We need the front plate of a tilting sewer camera. It closes a housing whose face is a 33.8 mm wide slice of a 63 mm circle and presses on a gasket inside the housing's rim.

From the centre of that face, with y along the 63 mm: four M1.6 threads at (±13.5, ±24.8), starting 1.2 mm below the rim; four 5 mm LEDs at (±8.2, ±22.3); two laser modules, 4 mm in diameter, at (0, ±25). In the middle sits a glass window 27 mm in diameter and 1.5 thick, before a lens 23.6 mm across.

Water to 5 m outside, dry gas inside, and the plate meets pipe walls first. 240 a year.

A plate 4 mm thick, milled from 6061, holds window, lamps and lasers and takes the knocks. Its outline follows the housing, with a bevelled front edge at the two round ends.

The window goes in from behind, into a seat 27.1 mm wide and 1.5 deep. The glass lies 2.5 mm behind the plate's front, so a wall touches the plate first. The opening is 24 mm and widens to 28 at the front to clear the view, which leaves the ledge before the glass 0.5 mm thick at its inner edge and 2 mm at the seat's wall. Gas pressure pushes the glass onto its ledge. Water at 5 m pushes the other way with 0.05 × 452 mm² = 23 N, which the bond on the 120 mm² ledge holds at 0.2 MPa.

LEDs and lasers are glued into 5.1 and 4.1 mm holes, the lasers behind a shallow recess. The M1.6 heads sink 1.8 mm, just below the surface, and leave 2.2 mm under them.

CAD program (FreeCAD, mm):

```python
"""Bezel. z points forward, out of the housing; the housing's face, on which the plate's back lies, is at z = 191."""

import FreeCAD as App
import Part
from FreeCAD import Vector

HEAD_D = 63
CAMERA_HALF = 16.9
BEZEL_BACK = 191
BEZEL_FRONT = 195
BEZEL_RIM = (0.8, 1.2)
GASKET_SEAT = BEZEL_BACK - BEZEL_RIM[1]
LENS_D = 24
WINDOW_D = 27
LASER_Y = 25
CLEARANCE = {1.6: 1.8, 2: 2.4, 2.5: 2.9, 3: 3.4, 4: 4.5, 5: 5.5, 6: 6.6}
Z = Vector(0, 0, 1)
SIDES = (1, -1)


def both(points):
    """The points on the left, then their mirror images on the right."""
    return [(s * x, y, z) for s in SIDES for x, y, z in points]


def lifted(points, z):
    return [(x, y, z) for x, y, _ in points]


BEZEL_SCREWS = both([(13.5, s * 24.8, GASKET_SEAT) for s in SIDES])
BEZEL_LAMPS = both([(8.2, s * 22.3, BEZEL_FRONT) for s in SIDES])


def holes(body, points, way, steps, lead=0.0):
    """Stepped holes into a face that looks along way: (diameter, depth) from the mouth down, and a lead-in."""
    down = way * -1
    for point in points:
        mouth = Vector(*point)
        for d, depth in steps:
            body = body.cut(Part.makeCylinder(d / 2, depth, mouth, down))
        if lead:
            r = steps[0][0] / 2
            body = body.cut(Part.makeCone(r + lead, r, lead, mouth, down))
    return body


thick = BEZEL_FRONT - BEZEL_BACK

# round plate with a chamfered front edge, cut to the camera's width
disc = Part.makeCylinder(HEAD_D / 2, thick, Vector(0, 0, BEZEL_BACK))
disc = disc.makeChamfer(1, [e for e in disc.Edges if e.CenterOfMass.z > BEZEL_FRONT - 0.01])
bezel = disc.common(Part.makeBox(2 * CAMERA_HALF, HEAD_D + 2, thick + 2,
                                 Vector(-CAMERA_HALF, -HEAD_D / 2 - 1, BEZEL_BACK - 1)))

bezel = holes(bezel, [(0, 0, BEZEL_FRONT)], Z, [(LENS_D, thick)], lead=2)
bezel = holes(bezel, [(0, 0, BEZEL_BACK)], Z * -1, [(WINDOW_D + 0.1, 1.5)])
for s in SIDES:
    pocket = Part.makeBox(5.2, 10.6, 1.5, Vector(-2.6, s * 22.3 - 5.3, BEZEL_FRONT - 1.5))
    pocket = pocket.makeFillet(2.5, [e for e in pocket.Edges if e.BoundBox.ZLength > 1])
    bezel = bezel.cut(pocket)
    bezel = holes(bezel, [(0, s * LASER_Y, BEZEL_FRONT)], Z, [(4.1, thick)])
bezel = holes(bezel, BEZEL_LAMPS, Z, [(5.1, thick)], lead=0.9)
bezel = holes(bezel, lifted(BEZEL_SCREWS, BEZEL_FRONT), Z, [(3.2, 1.8), (CLEARANCE[1.6], thick)])

result = bezel.removeSplitter()
Part.show(result)
```
